- Joins a robot's forearm to the reducer that rolls its wrist, and holds that reducer's grease.
- Datum: the forearm's front face, forward positive, all on one axis.
- Forearm: centring recess 120 in diameter and 8 deep; twelve M10 threads on a 150 circle; an 8 mm dowel on the same circle.
- Reducer: its flange, 221 across, seats at 141. Its case, 184 in diameter, reaches 40 back from there. Fifteen M8 screws and one 8 mm locating pin lie on a 202 circle.
- A 40 mm drive tube comes through from behind. Its ball bearing (62 outside, 12 wide) sits from −6 to 6 and must float forward by 1 mm. A 40 × 55 × 7 lip seal follows it.
- Grease is filled through an M16 × 1.5 plug.
- Loads: 2.2 kN m of twist at peak; about 1.2 kN m of bending at the forearm at rest.
- 2,000 a year; low mass matters.

All the main interfaces are round and on one axis, so the body is a cup: cast in A356 to keep it light, then turned.

Its floor, 18 mm thick, bolts to the forearm from inside. Twelve M10 screws at 40 kN, with friction of 0.1 on a radius of 75 mm, hold 3.6 kN m against the 2.2 of twist. A spigot 6 mm long centres it in the recess. The bore of 176 gives the screws' washers room.

The floor also carries the drive tube's bearing. Its seat ends at 7, 1 mm beyond the bearing, which can therefore float. The seal's seat of 55 follows.

The outside is 226, which leaves a wall of 25 round the grease room, enough thread for the plug on its spot face. At the front the outside drops to the reducer's 221. The M8 threads, 16 deep, lie about midway in the wall there.

The part in FreeCAD (millimetres):

```python
"""Wrist body."""

import FreeCAD as App
import Part
from FreeCAD import Vector
from math import cos, radians, sin, tan

LEAD = 1  # lead-in of spigots and their bores
EDGE = 0.5  # lead-in of shafts and bearing seats
PLAY = 0.05  # comes off a spigot or a running shaft
POINT = 140  # drill point
X, Z = Vector(1, 0, 0), Vector(0, 0, 1)
CLEARANCE = {3: 3.4, 4: 4.5, 5: 5.5, 6: 6.6, 8: 9, 10: 11, 12: 13.5, 16: 17.5}
PITCH = {3: 0.5, 4: 0.7, 5: 0.8, 6: 1, 8: 1.25, 10: 1.5, 12: 1.75, 16: 2, 20: 2.5}


def polar(r, angle):
    return r * cos(radians(angle)), r * sin(radians(angle))


def spaced(count, first=0):
    return tuple(first + 360 * k / count for k in range(count))


def mirrored(*angles):
    return (*angles, *(-a for a in angles[::-1]))


def circle(d, angles):
    return tuple(polar(d / 2, a) for a in angles)


# hollow cycloidal reducer 1200 N m, 121:1, splined input on ball bearings
GEAR_FLANGE_D, GEAR_BODY_D, GEAR_BACK = 221, 184, 40
GEAR_CASE_POINTS = circle(202, (0, *mirrored(18, 36, 54, 72, 108, 124, 140)))
PILOT = 6  # length of the spigot that enters the forearm's centring recess
DOWEL_D = 8
A4_DOWEL = circle(202, [180])
NECK_DOWEL = circle(150, [180])
BEARING_OUTSIDE, BEARING_WIDTH = 62, 12  # ball bearing 61908-2RS
SEAL_OUTSIDE, SEAL_WIDTH = 55, 7  # radial shaft seals, DIN 3760
ARM_FRONT_X = 474
NECK_BORE = 120
NECK_POINTS = circle(150, spaced(12, 15))
BODY_D, BODY_BORE, BODY_WEB, A4_SEAT_X = 226, 176, 18, 615
BODY_LENGTH = A4_SEAT_X - ARM_FRONT_X
PLUG_SEAT_D, PLUG_SEAT = 26, 1.5  # spot face, DIN 3852
OIL_TAP_D, OIL_TAP_DEPTH, OIL_TAP_Z = 16, 25, 60


def spin(profile):
    """Revolves (r, z) about z."""
    points = [Vector(r, 0, z) for r, z in profile]
    face = Part.Face(Part.makePolygon(points + points[:1]))
    return face.revolve(Vector(0, 0, 0), Z, 360)


def tap_drill(d):
    return round(d - PITCH[d] + 0.01, 1)


def through_holes(points, d):
    """Tools for holes through the web."""
    return [Part.makeCylinder(d / 2, BODY_WEB + 2, Vector(x, y, -1)) for x, y in points]


def blind_holes(points, d, depth, tapped=False):
    """Tools for holes from the reducer's seat; a blind one ends in the drill's point, and a thread has its pilot under it."""
    profile = [(0, 1), (d / 2, 1), (d / 2, -depth)]
    r, bottom = d / 2, depth
    if tapped:
        r, bottom = tap_drill(d) / 2, depth + 2.5 * PITCH[d]
        profile += [(r, -depth), (r, -bottom)]
    profile.append((0, -bottom - r / tan(radians(POINT / 2))))
    tool = spin(profile)
    return [tool.translated(Vector(x, y, BODY_LENGTH)) for x, y in points]


TUBE_FLOAT = 1  # the A4 tube is located at its pulley; its front bearing slides in the wrist body, H7, and has this much end room
TUBE_SEAT_Z = BEARING_WIDTH - PILOT + TUBE_FLOAT
TUBE_SEAL_Z = TUBE_SEAT_Z + LEAD


def wrist_body_profile():
    spigot, r, front, seat, b = (NECK_BORE - PLAY) / 2, BODY_D / 2, GEAR_FLANGE_D / 2, GEAR_BODY_D / 2, BEARING_OUTSIDE / 2
    floor, shoulder = BODY_LENGTH - GEAR_BACK - 2, TUBE_SEAT_Z
    seal, seal_floor = SEAL_OUTSIDE / 2, TUBE_SEAL_Z + SEAL_WIDTH
    return [(spigot - LEAD, -PILOT), (spigot, LEAD - PILOT), (spigot, 0), (r - LEAD, 0), (r, LEAD), (r, 100), (front, 106), (front, BODY_LENGTH - EDGE), (front - EDGE, BODY_LENGTH),
            (seat + LEAD, BODY_LENGTH), (seat, BODY_LENGTH - LEAD), (seat, floor), (BODY_BORE / 2, floor), (BODY_BORE / 2, BODY_WEB), (seal - 2, BODY_WEB),
            (seal - 2, seal_floor), (seal, seal_floor), (seal, shoulder + LEAD), (seal + EDGE, shoulder), (b, shoulder), (b, EDGE - PILOT), (b + EDGE, -PILOT)]


body = spin(wrist_body_profile())

oil_seat = Vector(PLUG_SEAT - BODY_D / 2, 0, OIL_TAP_Z)
body = body.cut(Part.makeCylinder(PLUG_SEAT_D / 2, PLUG_SEAT + 1, oil_seat, -X))
body = body.cut(Part.makeCylinder(OIL_TAP_D / 2, OIL_TAP_DEPTH + 1, oil_seat - X, X))

body = body.cut(through_holes(NECK_POINTS, CLEARANCE[10]) + through_holes(NECK_DOWEL, DOWEL_D + 0.1))
body = body.cut(blind_holes(GEAR_CASE_POINTS, 8, 16, tapped=True) + blind_holes(A4_DOWEL, DOWEL_D, 13))

result = body
Part.show(result)
```
